While our ceiling vehicle travels, a flap swung in under the wafer pod catches it if the grip fails. A gear motor above the flap's bearing housing turns it through 90°. Design the plate that carries this motor on the housing.

Datum: the shaft's axis, with z = 0 on the housing's top.

- Housing top: 42 mm (x) × 56 mm (y), with a slot 32 mm wide and 24 mm deep along x. M4 threads, 10 mm deep, at x ±14, y ±22.
- Motor: 32 mm across, spigot 16 × 2 mm, four M3 threads 6 mm deep on a 26 mm circle at 45°. Its 6 mm shaft reaches 22 mm from the flange.
- Flap shaft: its socket for the motor shaft runs from z −6 to −17.5, with a set screw at z −11.

The motor gives 1.2 N m, and 3 N m against the stops. Cleanroom air, 20 to 25 °C. We need 600 a year.

The plate's thickness sets how deep the motor shaft enters the flap's shaft. The socket ends at z −17.5 and the shaft is 22 mm long, so anything under 4.5 mm would let it strike the bottom. I take 5 mm: the tip stops 0.5 mm short, and 11 mm of shaft lies in the socket, well past the set screw.

A 16.1 mm bore centres the motor by its spigot. The four M3 screws enter from below, and their heads hang in the housing's slot: they reach 12 mm from the middle, and the slot gives 16. At 3 N m each takes 3 / (4 × 0.013) = 58 N.

The M4 holes at ±14, ±22 lie 26 mm from the axis, so their screw heads stay clear of the 32 mm motor and a key reaches them from above.

The outline is 40 × 56 mm with 3 mm corners. It is milled from 6061-T6, which places bore and holes in one clamping.

CAD program (CadQuery, mm):

```python
"""Drop guard motor plate."""

import cadquery as cq

CLEAR = {2.5: 2.9, 3: 3.4, 4: 4.5, 5: 5.5, 6: 6.6}
GEARMOTOR_PILOT = 16
GEARMOTOR_SCREWS = 26
DROP_BLOCK = (42, 56, 54)
DROP_LID_SCREWS = (28, 44)
DROP_LID_T = 5

result = (
    cq.Workplane("XY")
    .box(DROP_BLOCK[0] - 2, DROP_BLOCK[1], DROP_LID_T, centered=(True, True, False))
    .edges("|Z")
    .fillet(3)
    .faces(">Z")
    .workplane(origin=(0, 0, DROP_LID_T))
    .hole(GEARMOTOR_PILOT + 0.1)
    .faces(">Z")
    .workplane(origin=(0, 0, DROP_LID_T))
    .polarArray(GEARMOTOR_SCREWS / 2, 45, 360, 4)
    .hole(CLEAR[3])
    .faces(">Z")
    .workplane(origin=(0, 0, DROP_LID_T))
    .rarray(*DROP_LID_SCREWS, 2, 2)
    .hole(CLEAR[4])
)
```
